A robot's head wears blue headphones, and this is the band over the top. It should also hide the seam where the skull's front and rear halves meet, in the plane x = 0.

Heights are from the floor, y from the head's middle. In that plane the skull passes through y ±119 at z 633, ±107 at 663, ±87 at 690, ±62 at 710 and ±36 at 722, and tops out at z 727. It curves away to front and rear.

Two soft antennae stand on the band. Their 9 mm feet pass through it into the skull at y ±62, z 710, leaning outward by 30°, and a soft barb on each, 10.8 mm across, snaps in behind the skull's wall. At each side an ear ring, 105 mm across and centred at z 607, covers the band's end. A 3.5 mm pin on the ring points inward at z 651.5 and enters the skull. The antennae get pulled about. We build 1,000 robots a year.

The antennae's feet and the ear rings' pins already pass into the skull, so they can hold the band too, and it needs no screws. It gets a hole for each: 9.1 mm for the feet, and 4 mm for the pins, which leaves the ear rings some play.

The band is a 1.6 mm shell of ABS that follows the skull 0.1 mm off its surface. Pull on an antenna is passed to the skull, so the band itself can stay thin. It is 52 mm wide at the ends, which covers the seam amply, and narrows a little toward the top so that it leaves the mould upward. The ends stop at z 644, well under the ear rings' upper edge at z 659.5, and stay out of sight.

All four holes lie at an angle to the mould's pull. Drilling them in a jig is cheaper than slides at this volume. Paint follows the drilling.

CAD program (CadQuery, mm):

```python
"""Headband."""

import math
import cadquery as cq

HEAD_ROWS = [
    (517, 20, 20, 20, 2, 0, 0, 0),
    (518, 52, 49, 48, 2, 0, 0, 0),
    (524, 84, 79, 79, 2.05, 0, 0, 0),
    (540, 112, 105, 105, 2.1, 0, 0, 0),
    (567, 131, 121, 120, 2.1, 0, 0, 0),
    (600, 137, 126, 124, 2.1, 0, 0, 0),
    (633, 133, 122, 120, 2.1, 0, 0, 0),
    (664, 119, 110, 108, 2.1, 0, 0, 0),
    (691, 96, 89, 88, 2.05, 0, 0, 0),
    (711, 68, 64, 63, 2, 0, 0, 0),
    (724, 38, 36, 36, 2, 0, 0, 0),
    (727, 8, 8, 8, 2, 0, 0, 0),
]
DRAFT = math.tan(math.radians(1))
TOE_ANGLE, TOE_SPREAD = 45, 44  # middle and half width of a toe's swell, in degrees from straight ahead
HEEL_SHARE = 0.6  # the heels swell less than the toes


def level(rows, at):
    """The row at a place between 0 and len(rows) - 1, faired by a cubic B-spline."""
    beyond = lambda a, b: [2 * p - q for p, q in zip(a, b)]
    padded = [beyond(rows[0], rows[1]), *rows, beyond(rows[-1], rows[-2])]
    k = min(max(math.floor(at), 0), len(rows) - 2)
    t = at - k
    weights = ((1 - t) ** 3, 3 * t**3 - 6 * t * t + 4, -3 * t**3 + 3 * t * t + 3 * t + 1, t**3)
    return [sum(w * v for w, v in zip(weights, column)) / 6 for column in zip(*padded[k:k + 4])]


def spot(row, angle):
    """The point of a row at an angle from straight ahead."""
    z, front, back, side, n, rise_front, rise_back, toe = row
    c, s = math.cos(math.radians(angle)), math.sin(math.radians(angle))
    reach, rise = (front, rise_front) if c > 0 else (back, rise_back)
    r = (abs(c / reach) ** n + abs(s / side) ** n) ** (-1 / n)
    off_toe = (math.degrees(math.atan2(abs(s), abs(c))) - TOE_ANGLE) / TOE_SPREAD
    swell = toe * (1 if c > 0 else HEEL_SHARE) * max(0, 1 - off_toe**2) ** 2
    return cq.Vector((r + swell) * c, (r + swell) * s, z + rise * (r * c / reach) ** 2)


def under(rows, at, angle, depth):
    """The point that lies a depth under the skin, square to it."""
    around = spot(level(rows, at), angle + 0.1) - spot(level(rows, at), angle - 0.1)
    upward = spot(level(rows, at + 0.01), angle) - spot(level(rows, at - 0.01), angle)
    return spot(level(rows, at), angle) - around.cross(upward).normalized() * depth


SKINS = {  # rows, points round a section, and the angle at which a section starts
    "head front": (HEAD_ROWS, 16, 180),
}


def skin(name, depth=0.0):
    """The solid inside a skin, or inside a face that lies a depth under it."""
    rows, count, start = SKINS[name]
    steps, sections = 3 * (len(rows) - 1), []
    for i in range(steps + 1):
        points = [under(rows, i / 3, start + 360 * k / count, depth) for k in range(count)]
        if i in (0, steps):
            z = sum(p.z for p in points) / count
            points = [cq.Vector(p.x, p.y, z) for p in points]
        edge = cq.Edge.makeSpline(points, periodic=True, parameters=list(range(count + 1)))
        sections.append(cq.Wire.assembleEdges([edge]))
    return cq.Solid.makeLoft(sections)


NOD_Z = 607
BAND_W, BAND_END_Z, BAND_T = 52, 644, 1.6
BAND_PIN = 3.5
BAND_PIN_AT = 44.5
BAND_PIN_TIP = 108.5
ANTENNA_ROW = 9.04
ANTENNA_LEAN = 30
ANTENNA_FOOT = 9


def band_holes():
    """Holes drilled in the headband for the antennae and the ear rings' pins: start, way, diameter."""
    holes = []
    lean = math.radians(ANTENNA_LEAN)
    for side in (1, -1):
        root = under(HEAD_ROWS, ANTENNA_ROW, side * 90, 1 - BAND_T)
        stem = cq.Vector(0, side * math.sin(lean), math.cos(lean))
        holes.append((cq.Vector(0, root.y, root.z) + stem * 2, stem * -1, ANTENNA_FOOT + 0.1))
        holes.append((cq.Vector(0, side * (BAND_PIN_TIP + 7), NOD_Z + BAND_PIN_AT), cq.Vector(0, -side, 0), BAND_PIN + 0.5))
    return holes


drilled = True

band = (
    cq.Workplane("XY", origin=(0, 0, BAND_END_Z))
    .rect(BAND_W, 300)
    .workplane(offset=90)
    .rect(BAND_W - 2 * DRAFT * 90, 300 - 2 * DRAFT * 90)
    .loft(ruled=True)
    .intersect(cq.Workplane(obj=skin("head front", -BAND_T - 0.1)))
    .cut(cq.Workplane(obj=skin("head front", -0.1)))
)
if drilled:
    for at, way, d in band_holes():
        band = band.cut(cq.Workplane(obj=cq.Solid.makeCylinder(d / 2, 8, at, way)))

result = band
```
